The battery latch of a drone is a rocker that turns about a cross axis above the belly plate. This part carries it. Datum: middle of that axis, x right, y forward, z up.

- The belly plate's top is at z = -8.5. M3 x 8 screws come up through its 3 mm thickness at (±10, -1.5).
- The rocker straddles the part with an opening 12 mm wide and 9 mm long. On each side an M2.5 x 12 screw clamps a bush, 7.4 mm long, against the part.
- The rocker's underside is at z = -3 near the axis and z = -1 behind y = -6. Its tail swings down 11°.
- Two springs, 4.5 mm across, stand at (±4, -8.2) with their lower ends at z = -7.5.
- Load: 30 N on the axis, plus up to 30 N from the springs.
- Outdoor use, 200 a year.

Small threads under repeated load call for metal, so the saddle is milled from 7075-T6 and anodised.

A lug 11.6 mm wide and 6 mm long fills the rocker's opening with 0.2 mm of play on each side. An M2.5 thread runs right through it. Each pivot screw enters by 12 - 7.4 = 4.6 mm, so the two tips do not meet.

The base is 5 mm thick. An M3 x 8 screw through the 3 mm belly plate then uses all of the thread and ends flush. The base's top is at z = -3.5, 0.5 mm below the rocker's hub. It stops at y = -12, where the tail at the end of its swing passes about 0.15 mm above it.

The springs stand in 5 mm seats, 4 mm deep, with 1 mm of floor. The base narrows behind the screws, since nothing needs the corners there.

The model, in build123d:

```python
"""Saddle."""

from build123d import *

EDGE = 0.4  # chamfer round the top of the lug
END_BREAK = 0.3  # chamfer at the mouths of the spring seats
LATCH_H = 8.5
ROCKER_TOP = 3
LUG_W = 11.6
LUG_L = 6
LUG_R = 1
SADDLE_T, SADDLE_SCREW_X, SADDLE_SCREW_Y, SADDLE_THREAD = 5, 10, -1.5, 3
SADDLE_PLAN = [(15, 4, 2), (15, -5, 2), (8, -12, 2)]  # its outline under the rocker
PIVOT_THREAD = 2.5
SPRING_X = 4
SPRING_Y = -8.2
SPRING_SEAT = 5
SPRING_LOW = -7.5
SIDES = (1, -1)  # right, left
CORNERS = ((1, 1), (-1, 1), (-1, -1), (1, -1))  # front right, front left, rear left, rear right


def four(x, y):
    return [(sx * x, sy * y) for sx, sy in CORNERS]


def both_x(half):
    """The corners of one half, and their mirror image across the y axis."""
    return half + [(-x, y, r) for x, y, r in reversed(half) if x]


def nearest(sketch, x, y):
    return sketch.vertices().sort_by_distance((x, y, 0))[0]


def outline(corners):
    """A polygon of (x, y, radius) corners, each rounded to its radius."""
    area = sum(a[0] * b[1] - a[1] * b[0] for a, b in zip(corners, corners[1:] + corners[:1]))
    with BuildSketch() as shape:
        Polygon(*[c[:2] for c in (corners if area > 0 else corners[::-1])], align=None)
        for x, y, r in corners:
            if r:
                fillet(nearest(shape, x, y), r)
    return shape.sketch


def on(points, z):
    return [Pos(x, y, z) for x, y in points]


SADDLE_HOLES = [(s * SADDLE_SCREW_X, SADDLE_SCREW_Y) for s in SIDES]
SPRINGS = [(s * SPRING_X, SPRING_Y) for s in SIDES]


def saddle_plan():
    return outline(both_x(SADDLE_PLAN))


def lug_plan():
    return outline([(x, y, LUG_R) for x, y in four(LUG_W / 2, LUG_L / 2)])


with BuildPart() as saddle:
    extrude(Plane.XY.offset(-LATCH_H) * saddle_plan(), SADDLE_T)
    extrude(Plane.XY.offset(-LATCH_H) * lug_plan(), LATCH_H + ROCKER_TOP)
    chamfer(saddle.faces().sort_by(Axis.Z)[-1].edges(), EDGE)
    with Locations(Rot(0, 90, 0)):
        Hole(PIVOT_THREAD / 2)
    with Locations(*SADDLE_HOLES):
        Hole(SADDLE_THREAD / 2)
    with Locations(*on(SPRINGS, SADDLE_T - LATCH_H)):  # spring seats
        CounterSinkHole(SPRING_SEAT / 2, SPRING_SEAT / 2 + END_BREAK, SADDLE_T - LATCH_H - SPRING_LOW, counter_sink_angle=90)

result = saddle.part
```
